Equipment rails run along the deck of an outdoor robot, held above it by metal sleeves at the screws. This part fills the gap beneath a rail and supports it between the screws.

Datum: x from the robot's rear axle; widths from the rail's centreline.
- Rail: 25 mm square, from x = 75 to 450, its underside 16 mm above the deck.
- Sleeves: 12 mm across, 16 high, at x = 116, 246 and 366. They carry the screw clamping.
- Free deck: from x = 74 to 415.
- Rail load: 50 N downward.
- Rain, −10 to 45 °C; fitted at about 20 °C.
- Yearly need: 40.

The sleeves take the clamping, so this bar only has to fill the space and resist 50 N. HDPE does that without coating or corrosion. A length sawn from 20 × 16 mm bar needs only three drilled holes.

The bar runs from x = 78 to 402, so it backs 324 mm of the rail and stays inside the free deck. It is narrower than the rail, which overhangs it by 2.5 mm a side.

HDPE shrinks far more than the aluminium round it. Over the 250 mm between the outer holes, a 30 °C drop makes a difference of about 1.2 mm, or 0.6 at each end. Holes of 13.5 mm leave 0.75 mm all round the sleeves, so the bar can move without pushing on them. Walls of 3.25 mm remain beside each hole.

The model, in CadQuery:

```python
"""Rail riser."""

import cadquery as cq

RAIL_SCREWS = (116, 246, 366)
RISER_W, RISER_H, RISER_REAR, RISER_FRONT = 20, 16, 78, 402
RISER_HOLE = 13.5

result = (
    cq.Workplane("XY")
    .center((RISER_REAR + RISER_FRONT) / 2, 0)
    .box(RISER_FRONT - RISER_REAR, RISER_W, RISER_H, centered=(True, True, False))
    .faces(">Z")
    .workplane(origin=(0, 0, RISER_H))
    .pushPoints([(x, 0) for x in RAIL_SCREWS])
    .hole(RISER_HOLE)
)
```
